A crop-spraying quadcopter stands on legs that lean outward 19°. Design the leg itself.

Measure from the stop in its upper socket, down the leg. The socket's bore is 20.1 mm and ends at 34 mm; an M4 bolt crosses it at 20 mm, square to the plane of the lean. In that plane lie an M5 bolt at 180 mm, which holds the tank, an M3 screw at 358 mm for a brace, and an M3 screw at 464.5 mm for the lower fitting. That fitting's bore is 20.2 mm and its stop is at 476.5 mm. The ground's force acts on the leg's line at 489.5 mm.

Worst case is a one-sided landing with a full tank: 380 N straight up at that point. Assume the tank gives no support. Hirers will kick it, drop it and leave it wet. The leg should outlast the skid below it. 4,800 a year.

The fittings settle the outside diameter, length and holes; what is left is wall and alloy, and bending decides both.

Where the leg leaves its socket the lever is (489.5 - 34) × sin 19° = 148 mm, so the moment is 56 N m. A 20 mm tube with a 1.5 mm wall has a section modulus of 375 mm³, which gives 150 MPa. At the M5 bolt the lever is only 101 mm, but the holes lie in the most stressed fibres and bring the stress there back to about the same.

In 7075-T6, which yields near 500 MPa, that is a margin of three. 6061 would hold this load too, with under two. I take the stronger alloy because the leg must stay straight when the skid bends.

The tube is sawn to 476.5 mm, cross-drilled in a jig at 4.2, 5.2, 3.2 and 3.2 mm, and anodised all over.

The part in CadQuery (millimetres):

```python
"""Leg. z = 0 is its lower end, on the lower fitting's stop, and z runs up the leg; x lies in the plane of the lean.
SOCKET_BOLT, SADDLE_AT and BRACE_AT count down from a point LEG_START (10 mm) above the upper socket's stop."""

import math
import cadquery as cq

ARM_Z = 516                      # arm axes above the floor
SHELL_WALL = 2.5
CLAMP_HALF = 25
PLATE = 2
DECK_Z = CLAMP_HALF + PLATE
LEG_RAKE = 19
LEG_D = 20
GEAR_WALL = 1.5
FOOT_D = 28
STAND = SHELL_WALL + 0.2
LEG_TOP_Z = ARM_Z - DECK_Z - STAND
LEG_REACH = (LEG_TOP_Z - FOOT_D / 2) / math.cos(math.radians(LEG_RAKE))
LEG_START = 10
SOCKET_BOLT = 30
SADDLE_AT = 190
BRACE_AT = 368
TEE_STOP = 13
TEE_BOLT = 25


def cross_hole(at, plane, d, tube_d):
    """A drill through both walls of the tube, along the plane's normal."""
    return cq.Workplane(plane, origin=(0, 0, at)).circle(d / 2).extrude(tube_d / 2 + 1, both=True)


LEG_LENGTH = LEG_REACH - TEE_STOP - LEG_START
LEG_HOLES = [cross_hole(LEG_REACH - TEE_STOP - at, plane, d, LEG_D) for at, plane, d in (
    (SOCKET_BOLT, "XZ", 4.2), (SADDLE_AT, "YZ", 5.2), (BRACE_AT, "YZ", 3.2), (LEG_REACH - TEE_BOLT, "YZ", 3.2))]

piece = cq.Workplane("XY").circle(LEG_D / 2).circle(LEG_D / 2 - GEAR_WALL).extrude(LEG_LENGTH)
for hole in LEG_HOLES:
    piece = piece.cut(hole)

result = piece
```
